We need the contact through which a robotic mower takes its charge. Two sit in the rear wall of the battery case, one 33 mm above the other. In the station a sprung finger presses on each with about 10 N and lands within 6 mm of its centre. The current is 5 A at 29.4 V.

The case wall is 3 mm of plastic with a 5.3 mm hole. A sealing ring, 1 mm thick and 10 mm across, goes between the contact and the outside of the wall. It seals with a rubber lip 1 mm wide round its 5.7 mm bore. Inside, a ring terminal for M5, 0.8 mm thick, must be held so that the plastic's creep can't loosen the joint. There are 10 mm free behind the wall.

The outside is always in the weather, and the mower docks several times a day. Make 6,000 a year.

Rain and rubbing rule out plating that wears through, so the contact is solid stainless steel, 303 because it turns well, and passivated.

It is a stud with a flat head. The head is 15 mm across; less its 0.5 mm chamfer, it leaves a flat of 7 mm radius for a finger that strays 6 mm. Two heads at 33 mm spacing stay 18 mm apart. The head is 4 mm thick and covers the 10 mm sealing ring.

The M5 shank is 12.5 mm long. Ring, wall, a thin nut, the terminal and a second thin nut take 1 + 3 + 2.5 + 0.8 + 2.5 = 9.8 mm. The first nut holds the contact in the wall. The second clamps the terminal against the first, metal on metal, so creep in the wall doesn't loosen it. The shank ends 8.5 mm behind the wall. A relief under the head lets the thread run out. As drawn it is 3.75 mm across and lies just where the ring sits, so the ring can slip (5.7 - 3.75) / 2 = 0.98 mm off centre. With the shank's 0.15 mm of play in the hole, only 3.85 - 0.98 - 0.15 - 2.65 = 0.07 mm of the lip is then left on the wall, and rain can get in. Before the contact is made, the relief must move to between 1.5 and 3.5 mm below the head. The plain 5 mm collar above it then centres the ring within 0.35 mm, and the thread still starts before the first nut, 4 mm below the head.

The part in CadQuery (millimetres):

```python
"""Charge contact."""

import cadquery as cq

CHARGE_CONTACT = [(5, 12.5), (15, 16.5)]
EDGE = 0.5


def groove(inner, outer, z0, z1):
    return cq.Workplane("XY", origin=(0, 0, z0)).circle(outer / 2).circle(inner / 2).extrude(z1 - z0)


def shaft_profile(steps):
    """(radius, z) along a stepped shaft, with a chamfer on each outer corner."""
    points, start, sizes = [], 0, [0, *(d for d, _ in steps), 0]
    for k, (d, end) in enumerate(steps):
        points += [(d / 2 - EDGE, start), (d / 2, start + EDGE)] if sizes[k] < d else [(d / 2, start)]
        points += [(d / 2, end - EDGE), (d / 2 - EDGE, end)] if sizes[k + 2] < d else [(d / 2, end)]
        start = end
    return points


def shaft(steps):
    points = [(0, 0), *shaft_profile(steps), (0, steps[-1][1])]
    return cq.Workplane("XZ").polyline(points).close().revolve(360, (0, 0), (0, 1))


def necked(diameter, z0, z1):
    """A groove round a shaft."""
    return groove(diameter, diameter + 8, z0, z1)


def stud_relief(steps):
    """The relief at the shoulder of a shaft whose first step is a thread."""
    size, shoulder = steps[0]
    return 0.75 * size, shoulder - 2, shoulder


contact = shaft(CHARGE_CONTACT).cut(necked(*stud_relief(CHARGE_CONTACT)))

result = contact
```
